The left landing legs of a 4.3 kg drone, from the hull's side down to the skid's two feet.

- Datum: rotors' centre at ground level; x rearward, left is −y, z up, mm.
- Hull: flat land at y −54.5, x −20 to 70, z 190 to 212; M3 threads at x −6 and 38, z 203. The land's lower edge can bear load.
- Feet: leg axes start at (−59, −113, 5.5) and (188, −113, 5.5) and lean 21.5 degrees inboard; the front one is raked 2 degrees rearward, the rear one 25 forward. Each foot ends 20 up its axis in a 15 x 11.6 oval with a 9 x 6 tongue, 17 long, cross-drilled for M3 at 29.
- Cross braces: M3 at y −70, z 77, on faces at x −60 and 156.
- Keep clear of the battery: y −40, z 100 to 176.
- Landing: 52 N on the front foot, 11 N on the rear.
- Wet forest floor; 60 a year.

Both legs and the bridge between them are one swept body of sintered PA12, which needs no joint at the shoulders. It is printed lying on its side, so the layers run mostly along the legs.

The front foot's 52 N acts 55 mm outboard of the leg's top. If the braces carry nothing, that is 2.9 N m and about 12 MPa at the weakest section, a groove 0.4 mm deep round the hollow leg at z 160. Lower down, the front leg is solid to 110 mm up its axis, past its brace, except for a 5 mm way for the powder. The rest is hollow with 2 mm walls, and the lightly loaded rear leg is hollow from 60 mm up.

A ledge under the hull's land shares the landing load with the two screws. The foot sockets are 0.3 mm larger than the tongues, with flats for a cross screw and its nut. Lugs 7 mm thick hold the braces' inserts.

CAD program (build123d, mm):

```python
"""Left leg arch."""

import functools
import math
from build123d import *

SIDES = (1, -1)
M3_CLEAR = 3.4
M3_SNUG = 3.2
M3_HEAD_ROOM = 6.4
INSERT_D = 4
BOSS_D = 8.4
NOSE_X = -108
SEAM_Z = 231
BODY = [(NOSE_X, -38, 38, 203, 252, (3, 6), 228), (-80, -49, 49, 202, 260, (3.6, 6), 228), (-50, -54, 54, 191, 263, (4, 6), 228),
        (-24, -54, 54, 185, 263, (4, 6), 228), (64, -54, 54, 185, 263, (4, 6), 228), (112, -52, 52, 186, 257, (4, 6), 228),
        (134, -45, 45, 196, 253, (3.6, 5), 228)]
TAIL_X = BODY[-1][0]
SKID_Y = 113
SKID_Z = 5.5
SPLAY, TEES = 21.5, [(-59, 2), (188, -25)]  # the legs' lean; each tee's x and rake
TEE_NECK = 20
FOOT_SECTION = (7.5, 5.8)
FOOT_SCREW = 29
FOOT_FLAT = 5.5
TONGUE, TONGUE_LENGTH = (9, 6), 17
ARCH_Y = 57.5
PAD_Y = 54.5
PAD_Z = (190, 212)
LEG_WALL = 2
LEG_SECTIONS = [(60, 9, 6.2), (110, 10.8, 6.6)]  # along each leg: distance, half width, half thickness
ARCH = [(-53, 148, 12, 6.6), (-48, 172, 13, 6.4), (-34, 191, 13.5, 6), (-8, 197.5, 13.5, 6), (25, 198, 13, 6),
        (58, 197.5, 13.5, 6), (86, 191, 16, 6), (104, 171, 14.5, 6.4), (117, 147, 12.5, 6.6)]  # x, z, half width, half thickness
ARCH_SCREWS, ARCH_SEAT_Y = [(-6, 203), (38, 203)], 61.5
LEG_SEAM_Z, LEG_SEAM = 160, (0.8, 0.4)  # the seam between each leg and its shoulder is a groove, so wide and deep
LEG_BORE = 5  # the powder's way out
BRACE_Z, BRACE, BRACE_HOLE_Y, BRACE_LUG_T = 77, (152, 12, 2), 70, 7
ADD = Mode.ADD
CUT = Mode.SUBTRACT
ON_AXIS = ((0, 0),)


def rounds(d, start, end, spots=ON_AXIS, plane=Plane.XY, mode=ADD):
    """Bosses or holes of diameter d from start to end along the plane's normal."""
    with Locations(*[plane.location * Pos(x, y, (start + end) / 2) for x, y in spots]):
        Cylinder(d / 2, abs(end - start), mode=mode)


def slab(size, start, end, spots=ON_AXIS, radius=0, plane=Plane.XY, mode=ADD):
    """Pads or pockets with a rectangular outline, from start to end along the plane's normal."""
    with BuildSketch(plane.offset(min(start, end))) as outline:
        with Locations(*spots):
            RectangleRounded(*size[:2], radius) if radius else Rectangle(*size[:2])
    extrude(outline.sketch, amount=abs(end - start), dir=plane.z_dir, mode=mode)


def bar(x, y, z, mode=ADD):
    """A block between two limits on each axis."""
    slab((abs(x[1] - x[0]), abs(y[1] - y[0])), *z, [(sum(x) / 2, sum(y) / 2)], mode=mode)


def both(*limits):
    """A pair of limits on the one side and on the other."""
    return [tuple(s * v for v in limits) for s in SIDES]


def even(rows, steps, count):
    """Rows at even steps, on curves that pass through the given ones without overshoot."""
    rates = [[(v - u) / h for u, v in zip(a, b)] for a, b, h in zip(rows, rows[1:], steps)]
    slopes = [rates[0], *([2 * p * q / (p + q) if p * q > 0 else 0 for p, q in zip(a, b)] for a, b in zip(rates, rates[1:])), rates[-1]]
    out = []
    for i in range(count):
        s, k = i * sum(steps) / (count - 1), 0
        while k < len(steps) - 1 and s > steps[k]:
            s, k = s - steps[k], k + 1
        t, h = s / steps[k], steps[k]
        out.append([(1 + 2 * t) * (1 - t) ** 2 * a + t * (1 - t) ** 2 * h * p + t * t * (3 - 2 * t) * b + t * t * (t - 1) * h * q
                    for a, b, p, q in zip(rows[k], rows[k + 1], slopes[k], slopes[k + 1])])
    return out


def tee_frame(x, side):
    return Pos(x, side * SKID_Y, SKID_Z) * Rot(side * SPLAY, 0, 0)


def leg_frame(x, rake, side=-1):
    return tee_frame(x, side) * Rot(0, rake, 0)


def brace_x(x, rake):
    return x + (BRACE_Z - SKID_Z) / math.cos(math.radians(SPLAY)) * math.tan(math.radians(rake))


def arch_sections(count, wall=0):
    """Plane and half sizes along one sweep from the front foot over the hull's side to the rear foot, on the left.
    With wall: the room inside, which leaves the front leg solid past its brace, as that leg takes four fifths of a landing."""
    legs = [[(*(leg_frame(*tee) * Pos(0, 0, s)).position, a, b, SPLAY) for s, a, b in [(TEE_NECK, *FOOT_SECTION), (TEE_NECK + 12, 8, 5.9), *LEG_SECTIONS]]
            for tee in TEES]
    bridge = [(x, -ARCH_Y - 1.5 * (z < 160), z, a, b, SPLAY / 2 * (z < 160)) for x, z, a, b in ARCH]
    rows = legs[0] + bridge + legs[1][::-1]
    if wall:
        rows = rows[3:-2]
    rows = even(rows, [math.dist(a[:3], b[:3]) for a, b in zip(rows, rows[1:])], count)
    sections = []
    for k, (x, y, z, a, b, lean) in enumerate(rows):
        way = Vector(rows[min(k + 1, len(rows) - 1)][:3]) - Vector(rows[max(k - 1, 0)][:3])
        if k in (0, len(rows) - 1):
            way = Plane(leg_frame(*TEES[k > 0])).z_dir * (-1 if k else 1)
        across = Vector(0, 1, 0).rotate(Axis.X, -lean).cross(way)
        sections.append((Plane((x, y, z), across, way), a - wall, b - wall))
    return sections


def arch_body(wall=0):
    return Solid.make_loft([Wire.make_ellipse(a, b, plane) for plane, a, b in arch_sections(36, wall)])


@functools.cache
def make_left_leg_arch():
    with BuildPart() as lugs:
        for x, rake in TEES:
            slab((19, BRACE[1]), *[brace_x(x, rake) + s * BRACE_LUG_T / 2 for s in SIDES], [(-BRACE_HOLE_Y - 4.5, BRACE_Z)], 4, Plane.YZ)
    with BuildPart() as holes:
        # The flat that lies on the hull; the ledge under it shares the landing load with the screws
        bar((NOSE_X, TAIL_X), (-PAD_Y, 0), (PAD_Z[0], SEAM_Z))
        rounds(M3_CLEAR, PAD_Y - 1, ARCH_SEAT_Y, ARCH_SCREWS, Plane.XZ)
        rounds(M3_HEAD_ROOM, ARCH_SEAT_Y, ARCH_SEAT_Y + 5, ARCH_SCREWS, Plane.XZ)
        for (x, rake), (solid, *_) in zip(TEES, LEG_SECTIONS[::-1]):
            leg, across = Plane(leg_frame(x, rake)), Plane(leg_frame(x, rake) * Plane.XZ.location)
            slab([v + 0.3 for v in TONGUE], TEE_NECK - 1, TEE_NECK + TONGUE_LENGTH + 0.5, radius=2.5, plane=leg)
            rounds(LEG_BORE, TEE_NECK, solid + 3, plane=leg)
            rounds(M3_SNUG, -10, 10, [(0, FOOT_SCREW)], across)
            for flat in both(FOOT_FLAT, 10):
                rounds(7, *flat, [(0, FOOT_SCREW)], across)
            rounds(INSERT_D, *[brace_x(x, rake) + s * BRACE_LUG_T for s in SIDES], [(-BRACE_HOLE_Y, BRACE_Z)], Plane.YZ)
        stations = arch_sections(400)
        for half in (stations[:200], stations[200:]):
            plane, a, b = min(half, key=lambda station: abs(station[0].origin.Z - LEG_SEAM_Z))
            with BuildSketch(plane):
                Ellipse(a + 1, b + 1)
                Ellipse(a - LEG_SEAM[1], b - LEG_SEAM[1], mode=CUT)
            extrude(amount=LEG_SEAM[0])
    with BuildPart() as hollow:
        add(arch_body(LEG_WALL))
        bar((NOSE_X, TAIL_X), (-PAD_Y - LEG_WALL, 0), (PAD_Z[0] - LEG_WALL, SEAM_Z), CUT)
    with BuildPart() as arch:
        add([arch_body(), lugs.part])
        add(hollow.part, mode=CUT)
        rounds(BOSS_D + 1, PAD_Y - 1, ARCH_SEAT_Y + 0.6, ARCH_SCREWS, Plane.XZ)
        add(holes.part, mode=CUT)
    return arch.part


result = make_left_leg_arch()
```
